- Purpose: pull a battery hatch straight off its four studs, against a sponge seal that may stick.
- User: one person in work gloves, pulling with two fingers, about 25 mm each. Design pull: 200 N.
- Mounting face: the middle of the hatch, 2 mm steel sheet that is painted afterwards. The joint there can be up to 20 mm long.
- Wing nuts turn on studs 111 mm to each side of the hatch's middle.
- The vehicle's tyres reach about 50 mm further forward than the hatch at this place. The handle must stay behind them, so that it isn't the first thing to hit an obstacle.
- Outdoors, in mud and rain; no sharp ends.
- 200 a year, with little money for tools.

Two gloved fingers need about 50 mm, so I bend 6 mm rod to a closed oval of 66 x 40 mm. Inside it is 54 x 28 mm. It stands 40 mm deep at most, so it ends about 10 mm behind the tyres' front.

The depth follows from the fingers too: a gloved finger is nearly as thick as it is wide, up to 25 mm. An oval 32 mm deep would open only 20 mm, up to 5 mm too little; 28 mm leaves at least 3 mm of play.

A closed link has no rod ends for a glove to catch on. Its two ends meet in the middle of the back bar with a 0.5 mm gap, where the weld to the hatch covers them. That bar is straight for 26 mm, enough for a 20 mm bead.

At 200 N each half carries 100 N, at most 30 mm off the middle: 3,000 N mm / 21.2 mm³ = 141 MPa as an upper bound. S355 rod takes that with room to spare. Both ends have the same bend, 17 mm to the rod's middle, so one simple bending pin makes the whole shape.

The part in OpenSCAD (millimetres):

```openscad
// Handle. The origin is the middle of the back bar, 3 mm off the hatch's face; x runs along the bar, and the handle stands out toward -y.

$fn = 96;

LINK_GAP = 0.5;
HANDLE_L = 66;
HANDLE_W = 40;
HANDLE_D = 6;
eps = 0.01;

length = HANDLE_L;
width = HANDLE_W;
d = HANDLE_D;

r = (width - d) / 2;
x = (length - width) / 2;

// Round bar along x, from x0 to x1
module bar(x0, x1, y) {
    translate([x0, y, 0])
        rotate([0, 90, 0])
            cylinder(d = d, h = x1 - x0);
}

// Half ring that joins the back bar to the front one
module bend() {
    translate([x, -r, 0])
        rotate([0, 0, -90])
            rotate_extrude(angle = 180)
                translate([r, 0])
                    circle(d = d);
}

module link() {
    union() {
        for (side = [0, 1])
            mirror([side, 0, 0]) {
                bar(LINK_GAP / 2, x + eps, 0);
                bend();
            }
        bar(-x - eps, x + eps, -2 * r);
    }
}

link();
```
